Inside the upper end of a figure's shin, an M6 nut holds the rubber knee. Once the shin is glued shut nobody can reach that nut again, so it must never work loose, though every landing shakes it. Design the piece that sees to this.

Datum: the stud's axis, at the underside of the plywood plate on which the nut bears. The nut is 10 mm across flats and 5.2 mm high, and hangs below that plate; the stud stands out a further 3.8 mm. It is tightened on the bench, before the shin's walls go on, and can be turned to the next flat.

The shin's inside is 21.8 mm wide and 22.3 mm deep, measured level. It leans back by 20°: at the datum its middle lies 2.2 mm behind the stud, and moves back 0.36 mm for each millimetre down. Number: 100 a year.

Thread locker alone can't be checked after the shin is closed, so I lock the nut by its shape. The piece is a plywood block with a hexagonal hole, pushed over the tightened nut and glued to the plate above. The nut can then turn only if the block turns, and the shin's walls prevent that even if the glue fails.

The hexagon is 10.1 mm across flats: 0.1 mm lets it slide on, and leaves the nut hardly any movement. A thickness of 3 mm covers more than half the nut's height and is the same sheet as the shin's walls. The laser cuts hole and outline together.

The outline is 21.7 mm wide. Its depth is 21.2 mm, because the leaning walls shift by 1.1 mm over the block's thickness and its edges are cut square. For the same reason the hole isn't central: the outline's middle lies 2.7 mm behind the stud. At least 2 mm of wood remains round the hexagon. The corners are rounded to 1 mm to clear glue in the shin's corners.

CAD program (CadQuery, mm):

```python
"""Shin plug. The stud's axis is the z axis, y runs backward.

The lower face lies on z = 0; the upper face, at z = 3, meets the plate at the brief's datum."""

import cadquery as cq
from math import cos, radians, tan

PLY = 3
PLAY = 0.1  # on the hexagon and on the outline's depth; PLY is set to each batch of sheet
KNEE_BUFFER = dict(d=20, h=25, plate=2, thread=6, stud=18, tapped=6, flats=10)
SHIN_D = 27
SHIN_RAKE = 20
SHIN_SLOPE = tan(radians(SHIN_RAKE))
SHIN_ROOM = (SHIN_D - 2 * PLY) / cos(radians(SHIN_RAKE)) - PLY * SHIN_SLOPE - PLAY
SHIN_INSIDE, SHIN_KEY_Z = 21.7, 1.5 * PLY  # the middle of the nut's plate lies this far below the upper end of the shin's walls
width = SHIN_INSIDE
depth = SHIN_ROOM
shift = (SHIN_KEY_Z + PLY) * SHIN_SLOPE
buffer = KNEE_BUFFER

plug = (
    cq.Workplane("XY")
    .center(0, shift)
    .rect(width, depth)
    .extrude(PLY)
    .edges("|Z")
    .fillet(1)
    .cut(
        cq.Workplane("XY")
        .polygon(6, (buffer["flats"] + PLAY) / cos(radians(30)))
        .extrude(PLY)
    )
)

result = plug
```
